A busbar joint is clamped by two M12 bolts that pass between the ends of two lengths' bars, where there is nothing to squeeze. This part takes the bolts' force to where the contacts are. Datum: the point midway between the bolts, x along the run, z along the line of the bolts.

Requirements:
- bolts at z = ±34, each pressing 38 kN through a disc spring that bears on its 29 mm outer edge;
- contacts from 18 to 49 either side of x = 0; no force on the bar tips inside that;
- it lies on a 3 mm plate, on a flat 114 wide in z, between bends of 3 mm inside radius;
- tubes of 16 mm round the bolts stand 7 out of that plate and must still be guided when the joint is slackened 3.5;
- at most 11.5 thick, so that the bolt heads stay under the cover;
- indoors, warm, 400 a year.

This is a short, thick beam, loaded in the middle and supported on both sides. The underside is milled 0.5 mm hollow over 55 mm of the 65 mm width. That leaves two 5 mm lands at 27.5 to 32.5 from the middle, well inside the contacts. Under load the bar bends about 0.2 mm, so the hollow stays open.

Each land takes 38 kN at 30 mm, while the springs press about 9 mm from the centre line. The bending moment is 38,000 x 21 = 0.8 kN m. Through the two holes, 81 mm of width and 9.5 mm of thickness remain, so the stress is about 650 MPa. Even at the full 11.5 thickness it would be some 490 MPa, too much for plain steel. So the part is 42CrMo4, 10 thick, tempered to 40 HRC.

It is sawn from flat bar to 115 long. That is 0.5 mm too long for the flat at each end, so as drawn its sharp lower edges ride 3 - √(3² - 0.5²) = 0.04 mm up the plate's bends. Both lower end edges must get a 1 mm chamfer, which clears them. The 17 mm holes guide the tubes, which still reach 3 mm into them when the joint is slack: 7, less 3.5 of slack and the 0.5 hollow.

The part in CadQuery (millimetres):

```python
"""Spreader, lying flat: y here is the brief's z, and z rises from the lands (z = 0) to the springs."""

import cadquery as cq

BOLT_Z = 34
CLAMP_W, CLAMP_L, HOLLOW_W, HOLLOW_DEPTH = 65, 115, 55, 0.5
SPREADER_T = 10
SPREADER_HOLE = 17
BOTH = (1, -1)
BOLTS = [(0, s * BOLT_Z) for s in BOTH]
thickness = SPREADER_T
hole = SPREADER_HOLE

bar = (
    cq.Workplane("XY")
    .rect(CLAMP_W, CLAMP_L)
    .pushPoints(BOLTS)
    .circle(hole / 2)
    .extrude(thickness)
    .cut(cq.Workplane("XY").box(HOLLOW_W, CLAMP_L, 2 * HOLLOW_DEPTH))
)

result = bar
```
